Two round rods hold a pallet guide in front of a robot's deck. At the deck each rod meets a thin-walled rail, and this piece goes between them. Distances are from the rail's front face.

- Rail face: 90 mm high with 5 mm corner radii, 3 mm wall
- Rod: 25 mm diameter with a 1 mm chamfer, end face 6 mm off the rail, tapped M10 in its centre
- An M10 screw comes through the rail and draws the rod up; its head bears on a 16 × 2.5 mm mild steel crush tube, which backs the rail's front wall
- A pallet truck's nudge puts 500 N sideways on the rod, 314 mm beyond its end face
- It must centre the rod on the screw
- Damp floor level; 200 a year

The sideways push tips the rod with 500 × 0.314 = 157 N m. A bare 25 mm rod end on the rail could lean only on its own edge, 11.5 mm from the screw inside its chamfer, which takes 157 / 0.0115 = 13.7 kN of screw pull. A 60 mm flange moves that edge out to 29.5 mm inside its chamfer and brings the pull needed at the rail down to 500 × 0.32 / 0.0295 = 5.4 kN, spread over more of the thin wall. It still fits on the flat of the 90 mm face.

The rod sits in a 25.1 mm socket, 14 mm deep, so it is centred before the screw is tight. The socket's floor is 6 mm thick with an 11 mm hole for the M10. Flange thickness is 8 mm, and the neck is 40 mm across.

On the socket's floor the rod still leans on its own edge, 11.5 mm from the screw, so the screw must hold 13.7 kN all the same. The socket's wall helps only once the rod has tipped through its 0.1 mm of play. Tighten the screw to 20 kN: that puts 190 MPa in the crush tube, which yields at 235.

All of it is round, so it is turned and bored from bar. C360 brass cuts quickly and needs no plating near a damp floor. Where it stays wet it does speed the corrosion of the zinc-plated steel rod and the steel rail, so grease the socket and the flange's face before they go together.

CAD program (CadQuery, mm):

```python
"""Guide collar."""

import cadquery as cq

CLEAR = {10: 11}

# steps of (diameter, z where it ends) outside and inside, and the edge chamfer
outside = [(60, 8), (40, 20)]
inside = [(CLEAR[10], 6), (25.1, 20)]
edge = 0.5

(flange_d, flange_end), (collar_d, end) = outside
(hole_d, hole_end), (bore_d, _) = inside

part = (
    cq.Workplane("XY")
    .circle(flange_d / 2)
    .extrude(flange_end)
    .faces(">Z")
    .workplane()
    .circle(collar_d / 2)
    .extrude(end - flange_end)
    .faces(">Z")
    .workplane()
    .cboreHole(hole_d, bore_d, end - hole_end)
)

# proud corners: both ends of the flange and of the small hole, and the top rims
result = (
    part.edges("%CIRCLE")
    .filter(
        lambda e: e.Center().z > end - 0.01
        or e.radius() > flange_d / 2 - 0.01
        or e.radius() < hole_d / 2 + 0.01
    )
    .chamfer(edge)
)
```
